An outer wing plugs into the centre wing on a tube, whose 32 mm sleeve must be held at each end inside the wing's spar box; with four places in each aircraft, that makes 600 blocks a year. Measured from the leading edge and the flat underside, the sleeve's axis lies at 103 mm and 26.5 mm up, the box's front web ends at 82 mm, the spar web begins at 124 mm, the skins' inner faces are at 1.3 mm and 52 to 55 mm up, and 3 mm thick spar caps reach forward to 117 mm along both skins. At 4 g the more heavily loaded end of the sleeve presses with about 1,080 N, up or down, and everything is glued for good.

A thin rib would put the sleeve's load on a narrow edge. A block of 12 mm birch plywood spreads it: 1,080 N / (12 x 32 mm) = 2.8 MPa.

The block fills the box from web to web and from skin to skin, so the load leaves through glue on all four sides. The sleeve lies midway between the two webs, so each takes about half, some 540 N. Two notches at the rear corners clear the caps.

The hole is 32.2 mm, which gives the sleeve 0.1 mm of glue all round. Nearly 5 mm of wood remains ahead of it and behind it, where the webs back it up. Above and below there is at least 9 mm, which is where the load acts. The outline, notches included, and the hole are laser-cut with a few tenths of a millimetre of wood left on. The beam chars the edges, and glue holds poorly on char, so the edges and the hole are sanded back to clean wood, and to the drawn size, before the block is glued in.

The part in build123d (millimetres):

```python
"""Centre joiner block."""

import functools
import math
from build123d import *

SEAM = 0.15  # bond line between two skins
GLUE = 0.1  # bond line round a rib or frame
SLOT = 0.2  # play of a tenon in its slot
FRAME_PLY = 6
BLOCK_PLY = 12
CHORD = 410
DIHEDRAL = 0.6
SKIN = 1.2  # on the centre wing, which the booms twist, its grain runs at 45 degrees
UPPER_ARCS = ((10, 52), (750, 1), (60, 12), (140, 11), (324, 14), (656, 10))  # from the leading edge; one more arc runs to the trailing edge
LOWER_ARCS = ((600, 4), (170, 7), (40, 6), (750, 1), (7, 72))  # from the flat underside forward
EDGE_THICK = 2.5
SPAR_U = 0.31  # share of the chord
CENTRE_CAP = (20, 3)
SPAR_WEB = FRAME_PLY
JOINER_Y = 103
JOINER_Z = 26.5
SLEEVE_D = 32
BOX_WEB_Y = 82  # each end of a sleeve lies in a block that is glued between the spar and a second web ahead of it


def sin(degrees):
    return math.sin(math.radians(degrees))


def cos(degrees):
    return math.cos(math.radians(degrees))


def tan(degrees):
    return math.tan(math.radians(degrees))


def tangent_arcs(start, heading, turns):
    """Arcs that turn clockwise one after the other, each as (centre, radius, first heading, last heading)."""
    arcs, at = [], Vector(start)
    for radius, turn in turns:
        arcs.append((at - Vector(-sin(heading), cos(heading)) * radius, radius, heading, heading - turn))
        at, heading = on_arc(arcs[-1], 1), heading - turn
    return arcs


def on_arc(arc, share, inset=0):
    centre, radius, first, last = arc
    heading = first + (last - first) * share
    return centre + Vector(-sin(heading), cos(heading)) * (radius - inset)


NOSE = on_arc(tangent_arcs((0, 0), 180, LOWER_ARCS)[-1], 1)  # the leading edge, seen from where the underside turns flat


@functools.cache
def wing_arcs(chord, upper):
    """One side of the aerofoil; a smaller chord shrinks it towards the trailing edge."""
    if upper:
        arcs = tangent_arcs((0, NOSE.Y + SEAM), 90, UPPER_ARCS)
        rest = Vector(CHORD, EDGE_THICK) - on_arc(arcs[-1], 1)
        turn = 2 * (arcs[-1][3] - math.degrees(math.atan2(rest.Y, rest.X)))
        arcs += tangent_arcs(on_arc(arcs[-1], 1), arcs[-1][3], [(rest.length / 2 / sin(turn / 2), turn)])
    else:
        arcs = tangent_arcs((-NOSE.X, 0), 180, LOWER_ARCS)
    edge, share = Vector(CHORD, 0), chord / CHORD
    return [(edge + (centre - edge) * share, radius * share, first, last) for centre, radius, first, last in arcs]


def wing_z(chord, y, inset=SKIN + GLUE):
    """Height of the upper side at y, inset from the skin."""
    centre, radius, *_ = next(arc for arc in wing_arcs(chord, True) if on_arc(arc, 1, inset).X >= y)
    return centre.Y + math.sqrt((radius - inset) ** 2 - (y - centre.X) ** 2)


def draw_arcs(arcs, inset, side=1):
    return [Edge.make_three_point_arc(*((p.X, side * p.Y) for p in (on_arc(arc, share, inset) for share in (0, 0.5, 1)))) for arc in arcs]


def wing_outline(chord, inset=0, end=CHORD - 8, start=None):
    """The aerofoil, drawn with its chord along x, inset from the skin and cut off at "start" and "end"."""
    upper, lower = (draw_arcs(wing_arcs(chord, side), inset) for side in (True, False))
    with BuildSketch() as outline:
        with BuildLine():
            add(lower + upper)
            Line(lower[-1] @ 1, upper[0] @ 0)
            Polyline(upper[-1] @ 1, ((upper[-1] @ 1).X, -5), (end + 1, -5), (end + 1, inset), lower[0] @ 0)
        make_face()
        with Locations((end, 0)):
            Rectangle(CHORD, 200, align=(Align.MIN, Align.CENTER), mode=Mode.SUBTRACT)
        if start:
            with Locations((start, 0)):
                Rectangle(CHORD, 200, align=(Align.MAX, Align.CENTER), mode=Mode.SUBTRACT)
    return outline.sketch.face()


def spar_y(chord):
    return CHORD - chord * (1 - SPAR_U)


def spar_top(chord, cap):
    return min(wing_z(chord, spar_y(chord) + side * cap[0] / 2) for side in (-1, 1))


FLOOR = SKIN + GLUE / 2  # where spars and plates lie on the lower skin


def plate(sketch, thick):
    with BuildPart() as flat:
        extrude(Pos(0, 0, -thick / 2) * sketch, thick, dir=(0, 0, 1))
    return flat.part


def cap_notches(chord, cap, wider=0):
    y = spar_y(chord)
    with BuildSketch() as notches:
        with Locations((y, FLOOR + cap[1] + GLUE)):
            Rectangle(cap[0] + 2 * SLOT + wider, 20, align=(Align.CENTER, Align.MAX))
        with Locations((y, spar_top(chord, cap) - cap[1] - GLUE)):
            Rectangle(cap[0] + 2 * SLOT + wider, 20, align=(Align.CENTER, Align.MIN))
    return notches.sketch


chords = (CHORD, CHORD)
cap = CENTRE_CAP
drop = 0

y, shift = spar_y(chords[0]), spar_y(chords[1]) - spar_y(chords[0])
with BuildSketch() as block:
    add(wing_outline(chords[1], SKIN + GLUE, y - SPAR_WEB / 2 - GLUE / 2, BOX_WEB_Y + GLUE / 2))
    add(cap_notches(chords[1], cap, 2 * shift), mode=Mode.SUBTRACT)
    with Locations((JOINER_Y, JOINER_Z - drop)):
        Circle(SLEEVE_D / 2 + GLUE + (BLOCK_PLY / 2 * tan(DIHEDRAL) if drop else 0), mode=Mode.SUBTRACT)

result = plate(block.sketch, BLOCK_PLY)
```
